Front sheet for a narrow sensor tower on a robot's deck. X is forward from a line 452 mm ahead of the deck's rear end, Z up from the ground.

- The tower's top sheet ends at x −140, z 762.
- The deck is about 458 mm high here, sloping up forward at 5°, with an opening that ends at x −115. The tower must enclose it.
- The side sheets lean inward: outer faces 108 mm apart at z 458, 74 mm at z 762. Their front edges will be cut to follow this piece.
- Inside, a gas detector 42 mm across lies crosswise at x −140, z 694, and needs about 10 mm round it for its cable.
- Keep the tower's foot short; the deck ahead is in use.
- All neighbours are 2 mm aluminium, welded. Water falls on it from above.
- Volume: 100 a year.

A flat sheet from the top's edge to the deck would run into the gas detector. To miss it and leave room for its cable, the sheet's foot would have to move about 125 mm farther forward, which costs deck. So the sheet is kinked.

It starts at x −102, 13 mm ahead of the opening, leans forward to x −68 at z 636, then back to the top's edge. The upper part's inner face is then about 32 mm from the detector's axis, or 11 mm clear of its case.

It is one piece of 2 mm 5052-H32, laser cut and folded once by about 40° to a 2.5 mm inside radius. The fold saves a weld across the front, where water runs down. The tapered edges fit between the side sheets, the lower edge follows the deck, and there are no holes to seal.

The part in build123d (millimetres):

```python
"""Tower front."""

from math import acos, degrees, radians, sqrt, tan
from build123d import *

FORE, AFT, LEFT, RIGHT, UP, DOWN = (1, 0, 0), (-1, 0, 0), (0, 1, 0), (0, -1, 0), (0, 0, 1), (0, 0, -1)
COVER_T, COVER_BEND = 2, 2.5
COVER_REAR, COVER_FRONT, COVER_Y, COVER_HEM = -452, 476, 235, 303
DECK_Y, DECK_REAR_Z, DECK_RISE, DECK_FALL, RIDGE_X = 112, 427, 5, 8.5, 90
EAVE_REAR_Z, EAVE_PEAK_X, EAVE_FRONT_Z = 412, -160, 404
TOWER_BACK, TOWER_TOP, TOWER_BROW, TOWER_KINK, TOWER_TOE = -254, 762, -140, (-68, 636), (-102, 458)
TOWER_FOOT_Y, TOWER_TOP_Y = 54, 37


def spot(origin, z_dir=UP, x_dir=None):
    """A place whose Z points along z_dir."""
    z_dir = Vector(z_dir).normalized()
    x_dir = Vector(x_dir or (LEFT if abs(z_dir.X) > 0.9 else FORE))
    return Location(Plane(origin, x_dir - z_dir * x_dir.dot(z_dir), z_dir))


def through(a, b, c):
    """The plane through three points that run anticlockwise, seen from outside."""
    return Plane(spot(a, (Vector(b) - Vector(a)).cross(Vector(c) - Vector(a))))


def both_sides(name, plane):
    mirrored = [(v.X, -v.Y, v.Z) for v in (plane.origin, plane.z_dir)]
    return {"right " + name: plane, "left " + name: Plane(spot(*mirrored))}


def risen(x):
    return (x - COVER_REAR) * tan(radians(DECK_RISE))


RIDGE = (RIDGE_X, -DECK_Y, DECK_REAR_Z + risen(RIDGE_X))
EAVE_PEAK = (EAVE_PEAK_X, -COVER_Y, EAVE_REAR_Z + risen(EAVE_PEAK_X))
COVER = {
    "deck": Plane(spot(RIDGE, (-tan(radians(DECK_RISE)), 0, 1))),
    "foredeck": Plane(spot(RIDGE, (tan(radians(DECK_FALL)), 0, 1))),
    **both_sides("shoulder", through((COVER_REAR, -COVER_Y, EAVE_REAR_Z), EAVE_PEAK, RIDGE)),
    **both_sides("cheek", through(EAVE_PEAK, (COVER_FRONT, -COVER_Y, EAVE_FRONT_Z), RIDGE)),
    **both_sides("wall", Plane(spot((0, -COVER_Y, 0), RIGHT))),
    "stern": Plane(spot((COVER_REAR, 0, 0), AFT, RIGHT)),
    "nose": Plane(spot((COVER_FRONT, 0, 0), FORE)),
    "open": Plane(spot((0, 0, COVER_HEM), DOWN)),
}
KINK = (TOWER_KINK[0], 0, TOWER_KINK[1])
TOWER = {
    **both_sides("side", through((0, -TOWER_FOOT_Y, TOWER_TOE[1]), (0, -TOWER_TOP_Y, TOWER_TOP),
                                 (TOWER_BACK, -TOWER_TOP_Y, TOWER_TOP))),
    "top": Plane(spot((0, 0, TOWER_TOP))),
    "back": Plane(spot((TOWER_BACK, 0, 0), AFT, RIGHT)),
    "brow": through(KINK, (TOWER_BROW, 1, TOWER_TOP), (TOWER_BROW, -1, TOWER_TOP)),
    "chin": through(KINK, (TOWER_TOE[0], -1, TOWER_TOE[1]), (TOWER_TOE[0], 1, TOWER_TOE[1])),
    "open": Plane(spot(RIDGE, -COVER["deck"].z_dir)),
}


def facet(shell, name, folds=()):
    """The flat part of one outer face: it ends where a bend starts, or at a welded seam."""
    plane, order = shell[name], list(shell)
    rim = [plane.from_local_coords((2000 * u, 2000 * v)) for u, v in ((-1, -1), (1, -1), (1, 1), (-1, 1))]
    for other, limit in shell.items():
        if other == name:
            continue
        facing = plane.z_dir.dot(limit.z_dir)
        if (name, other) in folds or (other, name) in folds:
            back = (COVER_BEND + COVER_T) * (1 - facing)
        elif facing > 0.3:  # butt seam
            back = COVER_T * (1 - facing) + 0.1 * sqrt(1 - facing ** 2)
        else:  # lapped corner
            back = COVER_T * (max(0, -facing) + (order.index(other) < order.index(name)))
        depths = [(limit.origin - p).dot(limit.z_dir) - back for p in rim]
        kept = []
        for k, (p, depth) in enumerate(zip(rim, depths)):
            if depth * depths[k - 1] < 0:
                kept.append(p + (rim[k - 1] - p) * (depth / (depth - depths[k - 1])))
            if depth >= 0:
                kept.append(p)
        rim = kept
    return Face(Wire.make_polygon(rim))


def facets(shell, folds):
    return [facet(shell, name, folds) for name in dict.fromkeys(sum(folds, ()))]


def bends(shell, folds):
    """The round of each fold, as long as both of its facets."""
    for pair in folds:
        first, second = (shell[name] for name in pair)
        along, facing = first.z_dir.cross(second.z_dir).normalized(), first.z_dir.dot(second.z_dir)
        back = (COVER_BEND + COVER_T) * (1 - facing)
        edges = [sorted((Vector(v) for v in facet(shell, name, folds).vertices()
                         if abs((other.origin - Vector(v)).dot(other.z_dir) - back) < 1e-6), key=along.dot)
                 for name, other in zip(pair, (second, first))]
        span = max(along.dot(e[0]) for e in edges), min(along.dot(e[-1]) for e in edges)
        a, b = (edges[0][0] + along * (s - along.dot(edges[0][0])) for s in span)
        inward = first.z_dir * -COVER_T
        yield Solid.revolve(Face(Wire.make_polygon([a, b, b + inward, a + inward])), degrees(acos(facing)),
                            Axis(a + inward - first.z_dir * COVER_BEND, along))


folds = (("chin", "brow"),)
with BuildPart() as front:
    extrude(facets(TOWER, folds), -COVER_T)
    add(list(bends(TOWER, folds)))

result = front.part
```
